This clamp lies along a transformer's top yoke, on the low-voltage side. It squeezes the yoke and presses three coils down.

Millimetres: x from the middle coil, z from the clamp's mid-height, y outward from its back, on a thin liner.

- Under it, z -80: six blocks 56 square, y 30, x ±88, ±362, ±538; later, bridges, x ±632.
- M16 tie rods in welded tubes, 17 kN each, on 34 mm springs: x ±225, ±692, y 22.
- M16 cross rods: x ±592, z -48 and 8.
- M16 hanger bolts, lifting 15 kN: x ±656, z -5 and 45.
- On top, z 80, y 27: M12 beam bolts at x ±145, 305, ±410; M6 earth-strap screw at x 350.
- M10 cleat bolts from outside: z -48, 56 to each side of x 0 and ±450.
- Lead bars pass at y 66.
- Tank: 1500 long inside.
- Oil, 100 °C.
- 200 a year.

The clamp is a beam: four rods pull it down and six blocks push back with 4 × 17/6 = 11.3 kN each. Its middle bends with 17 × (692 + 225) - 11.3 × (538 + 362 + 88) = 4.4 kNm. A channel 160 high with 8 mm walls has a modulus of 94 cm³, so the stress is just under 50 MPa, low for S235. The channel is sawn and drilled, its tubes and nuts are welded on, and then it is given oil-proof paint. The M6 thread, the flange under the earth strap and the back round the hanger holes stay bare, for the core is earthed through them.

Its flat back squeezes the yoke, and its open side faces outward, where a spanner reaches the nuts. The 60 mm flanges carry the full 56 mm of the blocks and stop 6 mm short of the lead bars. At 1430 mm long, it ends 6 mm beyond the outermost springs.

Nuts behind the back, on the yoke's side, could not be reached. The six cleat holes are therefore 12.5 mm, to seat M10 weld nuts on the outer face. The earth strap's hole is tapped M6 in the upper flange.

The model, in CadQuery:

```python
"""Upper LV clamp."""

import cadquery as cq

GAUGE = 820  # between the outermost beam bolts
LV_PITCH = 145
PACKETS = ((240, 70), (220, 118), (200, 150), (170, 182), (140, 206), (110, 224), (70, 240))  # strip width, stack over it
YOKE_H, STACK = PACKETS[0][0], PACKETS[-1][1]
LIMB_PITCH = 450
WINDOW_H = 760
CORE_Z = 135
YOKE_PITCH = WINDOW_H + YOKE_H
CORE_MID = CORE_Z + YOKE_H + WINDOW_H / 2
LINER_T = 3
CLAMP_L, CLAMP_H, CLAMP_W, CLAMP_T, CLAMP_OUT = 1430, 160, 60, 8, 20  # the clamps stand further apart than the yokes, to let the lead bars out
FLANGE_Y = 150
CLAMP_PITCH = YOKE_PITCH + 2 * CLAMP_OUT
TOP_CLAMP_Z = CORE_MID + CLAMP_PITCH / 2
CLAMP_Y = STACK / 2 + LINER_T
CROSS_ROD_X = 592
CROSS_ROD_PITCH = 56
ROD_HOLE = 18
TIE_ROD_XS = (-692, -LIMB_PITCH / 2, LIMB_PITCH / 2, 692)
TIE_ROD_Y = 145
HANGER_X = 656
HANGER_BOLT_ZS = (-5, 45)
BEAM_HOLE = 13.5
BAR_CLEAT_Z = 1227
BAR_CLEAT_PITCH = 112
BRACE_XS = (-LV_PITCH, LV_PITCH, 305)
CORE_STRAP_X = 350
CORE_STRAP_BOLT = 6
WELD_NUT_HOLE = 12.5
SIDES = (-1, 1)


def row(count, pitch):
    """Evenly spaced places about zero."""
    return [(k - (count - 1) / 2) * pitch for k in range(count)]


LIMB_XS = row(3, LIMB_PITCH)


def channel(length, height, flange, wall):
    """A channel along X with its back on y = 0, open toward +Y."""
    inside = (
        cq.Workplane("XY", origin=(0, wall, 0))
        .box(length, flange, height - 2 * wall, centered=(True, False, True))
    )
    return cq.Workplane("XY").box(length, flange, height, centered=(True, False, True)).cut(inside)


def cross_holes(spots, d, reach):
    """Drills along Y through (x, z) spots, reach to each side."""
    return cq.Workplane("XZ").pushPoints(spots).circle(d / 2).extrude(reach, both=True)


CROSS_RODS = [(x, z) for x in row(2, 2 * CROSS_ROD_X) for z in row(2, CROSS_ROD_PITCH)]
CROSS_ROD_HOLES = [(x, z - CLAMP_OUT) for x, z in CROSS_RODS]
HANGER_HOLES = [(s * HANGER_X, z) for s in SIDES for z in HANGER_BOLT_ZS]
BAR_CLEAT_HOLES = [(x + dx, BAR_CLEAT_Z - TOP_CLAMP_Z) for x in LIMB_XS for dx in row(2, BAR_CLEAT_PITCH)]
brace_xs = BRACE_XS
strap_xs = [CORE_STRAP_X]

part = channel(CLAMP_L, CLAMP_H, CLAMP_W, CLAMP_T)
for spots, d in (([*CROSS_ROD_HOLES, *HANGER_HOLES], ROD_HOLE), (BAR_CLEAT_HOLES, WELD_NUT_HOLE)):
    part = part.cut(cross_holes(spots, d, CLAMP_T))

tie_rod_holes = (
    cq.Workplane("XY")
    .pushPoints([(x, TIE_ROD_Y - CLAMP_Y) for x in TIE_ROD_XS])
    .circle(ROD_HOLE / 2)
    .extrude(CLAMP_H, both=True)
)
part = part.cut(tie_rod_holes)

for xs, d in (([*row(2, GAUGE), *brace_xs], BEAM_HOLE), (strap_xs, CORE_STRAP_BOLT)):
    flange_holes = (
        cq.Workplane("XY", origin=(0, 0, CLAMP_H / 2))
        .pushPoints([(x, FLANGE_Y - CLAMP_Y) for x in xs])
        .circle(d / 2)
        .extrude(-CLAMP_T)
    )
    part = part.cut(flange_holes)

result = part
```
